Three of these join the front of a fork frame to the leaning plate that the loader holds, so 6,000 a year. Distances are back from the fork rails' front faces, heights from the ground.

Two beams run across, both from 20 to 70 mm back. The lower one spans heights 105 to 125 mm; the upper one's underside is at 413 mm. Behind the upper beam stands a 6 mm cross plate, with notches 13 mm wide and 10 mm high in its lower edge, also at 413 mm. The leaning plate's front face runs from 115 mm back at height 152 mm to 76 mm back at height 431 mm, 8 degrees off upright. Fork shanks slide past in front of the rails. With the forks set wide, the lower beam pushes back on an outer rib with 14 kN.

A flat profile does everything here, so I laser cut it from 12 mm S355. That thickness enters the 13 mm notches with 1 mm of play.

The body is 288 mm high and fills the space between the beams. Its back edge leans 8 degrees, so the leaning plate lies flat on it and takes its angle from it in the jig.

The 14 kN thrust should not rest on a weld alone. A heel reaches 14 mm down behind the lower beam, 6 mm deep at its end and about 19 mm at its root. If it took the whole thrust, 8 mm below the root, bending would be 14,000 × 8 / 753 = 150 MPa, which S355 carries.

At the top a tab 10 mm high rises behind the upper beam into the cross plate's notch. It locates the plate lengthways and in height before welding.

CAD program (FreeCAD, mm):

```python
"""Rib. It stands between the beams, and its heel takes the lower beam's thrust; the mounting plate lies on its leaning back edge.

X runs back from the rails' front faces, Y up from the lower beam's top, 125 mm above the ground; Z is the rib's thickness."""

from math import radians, sin, tan
import FreeCAD as App
import Part
from FreeCAD import Vector

RAIL_T = 20
BEAM_W, LOWER_Z, UPPER_Z = 50, 125, 413  # the beams' depth, the lower beam's top, the underside of upper beam and cross member
BEAM_BACK = RAIL_T + BEAM_W
THICK, THIN = 8, 6
RIB_T = 12
RIB_HEEL_W, RIB_HEEL_H = 6, 14  # each rib reaches down behind the lower beam
RIB_TAB_H = 10
LEAN = 8
MOUNT_Z = 152
HOOD_T = 12
HOOD_ANGLE = 45
LEDGE_Z = 20
POCKET_H = 237  # up the leaning plate's back, from the top of a ledge welded there to the vee under a hood above it
HOOD_Z = LEDGE_Z + THICK + POCKET_H
MOUNT_H = HOOD_Z + round(HOOD_T / sin(radians(HOOD_ANGLE)))
MOUNT_Y = BEAM_BACK + THIN + MOUNT_H * sin(radians(LEAN))  # the plate's top edge lies against the cross member

top, tab_y = UPPER_Z - LOWER_Z, MOUNT_Y - (UPPER_Z + RIB_TAB_H - MOUNT_Z) * tan(radians(LEAN))
points = [Vector(x, y, 0) for x, y in [
    (RAIL_T, 0), (BEAM_BACK, 0), (BEAM_BACK, -RIB_HEEL_H), (BEAM_BACK + RIB_HEEL_W, -RIB_HEEL_H),
    (MOUNT_Y, MOUNT_Z - LOWER_Z), (tab_y, top + RIB_TAB_H), (BEAM_BACK, top + RIB_TAB_H),
    (BEAM_BACK, top), (RAIL_T, top),
]]
rib = Part.Face(Part.makePolygon(points + points[:1])).extrude(Vector(0, 0, RIB_T))

result = rib
Part.show(result)
```
